Four feet join an HDPE spray tank to the load cells that weigh it. The tank must pull off by hand, and its wall may not be pierced. Datum: the centre of the load cell's top face, z up.

- The tank's underside is at z 10. It is flat at least from 22 mm inward of the datum, where the 3 mm fillet of a tank wall ends, to 4 mm outward, where a rounded edge of 10 mm radius begins.
- The cell's top is 14 mm square. Its two ends, fore and aft, lie 2 mm lower; their screw heads begin 17 mm from the datum and reach z 0.2. An 8 mm ball stud rises from it to z 9.5.
- A rubber grommet, 14 mm across and 7.5 mm high, snaps over the stud. The foot has to hold it.
- In a hard landing a foot presses on its cell with up to 140 N. A pull of some 25 N frees it.
- Only the middle of the cell may be touched.
- Pesticide, daily washing.
- 80,000 a year.

Since the wall may not be pierced, the foot is welded on. That fixes the material: HDPE, like the tank. It is injection moulded as an open cup, 30 × 30 × 11 mm, whose rim is melted against the tank on a hot plate. Rim and collar stand 1 mm above the grommet for that: if they ended at z 10, flush with it, they would have no height to spare, and the rubber would touch the plate and then hold the joint open. The plate melts off half a millimetre and so stays clear of the rubber; pressing takes the other half, and the welding fixture stops at 10 mm.

The cup isn't centred on the stud. It reaches 20 mm inward and 10 mm outward, because most of the flat lies inward. The outer wall still falls under the rounded edge. It keeps the half millimetre that pressing takes off the other sides, and yet ends up to 1.5 mm short of the tank, so the weld has to hold on the other three sides; a pull test must show that it does. Pesticide and wash water run in through the gap, and without a drain some 2.7 ml would stay in the cup. So there is a 5 mm hole through the floor, 13 mm inward of the stud and so clear of the cell's top. It drips into the cable duct beside the rail, which every wash wets anyway and which is open at both ends.

The 2.5 mm floor stands on the cell and takes the 140 N. A round collar inside, bored 14.3 mm, holds the grommet, which goes in from above before welding. Its 7.5 mm then fills the space between floor and tank, so it can't come out when the tank is pulled off its studs. The floor has a 9 mm hole for the 8 mm stud, with a lead-in below that helps the tank find its place. Walls of 1.8 to 2.5 mm cool fairly evenly; only where the collar runs into the outer wall do they reach some 3.6 mm, and a slight sink mark there does no harm. All sides have 1° of draft.

The part in FreeCAD (millimetres):

```python
"""Tank lug."""

import FreeCAD as App
import Part
from FreeCAD import Vector
from math import radians, tan

BUTTON_D = 8
GROMMET_D = 14
LUG_T = 10  # the tank's lugs, which stand on the cells
TANK_LUG = (-20, -15, 10, 15)
LUG_WALL = 2.5
LUG_MELT = 1  # moulded higher by this, which melts off in welding
LUG_DRAIN = (-13, 5)  # x and diameter; it clears the cell's top
Z = Vector(0, 0, 1)


def outline(plan, z):
    """A rectangle with rounded corners, as a wire at height z."""
    x0, y0, x1, y1, r = plan
    return Part.Wire([
        Part.makeLine(Vector(x0 + r, y0, z), Vector(x1 - r, y0, z)),
        Part.makeCircle(r, Vector(x1 - r, y0 + r, z), Z, 270, 360),
        Part.makeLine(Vector(x1, y0 + r, z), Vector(x1, y1 - r, z)),
        Part.makeCircle(r, Vector(x1 - r, y1 - r, z), Z, 0, 90),
        Part.makeLine(Vector(x1 - r, y1, z), Vector(x0 + r, y1, z)),
        Part.makeCircle(r, Vector(x0 + r, y1 - r, z), Z, 90, 180),
        Part.makeLine(Vector(x0, y1 - r, z), Vector(x0, y0 + r, z)),
        Part.makeCircle(r, Vector(x0 + r, y0 + r, z), Z, 180, 270),
    ])


def inset(plan, by):
    """The rectangle with every side moved inward."""
    x0, y0, x1, y1, r = plan
    return (x0 + by, y0 + by, x1 - by, y1 - by, r - by)


def hole(at, along, d, depth, lead):
    """A plain hole from a face, with a 45 degree lead-in or countersink."""
    return [
        Part.makeCylinder(d / 2, depth, at, along),
        Part.makeCone(d / 2 + lead, d / 2, lead, at, along),
    ]


def lean(depth, angle):
    return abs(depth) * tan(radians(angle))


def drafted(plan, z0, z1, angle, r):
    """The plan at z0, narrowing by its draft toward z1, where its edges are rounded by r."""
    body = Part.makeLoft([outline(plan, z0), outline(inset(plan, lean(z1 - z0, angle)), z1)], True, True)
    return body.makeFillet(r, edges_on(body, z1))


def edges_on(body, z):
    return [edge for edge in body.Edges if all(abs(v.Z - z) < 1e-3 for v in edge.Vertexes)]


def boss(at, along, d, length, angle):
    """A round boss or core pin that narrows by its draft."""
    return Part.makeCone(d / 2, d / 2 - lean(length, angle), length, at, along)


def make_tank_lug():
    """A cup that is hot-plate welded under the tank's unbroken wall. Its floor stands on a load cell, and it holds the grommet."""
    plan, top = (*TANK_LUG, 5), LUG_T + LUG_MELT
    part = drafted(plan, top, 0, 1, 3)
    part = part.cut(drafted(inset(plan, LUG_WALL), top, LUG_WALL, 1, 1.3))
    part = part.fuse(boss(Vector(0, 0, LUG_WALL), Z, GROMMET_D + 4.2, top - LUG_WALL, 1)).removeSplitter()
    part = part.cut(boss(Vector(0, 0, top), -Z, GROMMET_D + 0.3, top - LUG_WALL, 1))
    part = part.cut(boss(Vector(LUG_DRAIN[0], 0, LUG_WALL), -Z, LUG_DRAIN[1], LUG_WALL, 1))
    for tool in hole(Vector(0, 0, 0), Z, BUTTON_D + 1, LUG_WALL, 1):
        part = part.cut(tool)
    return part.removeSplitter()


result = make_tank_lug()
Part.show(result)
```
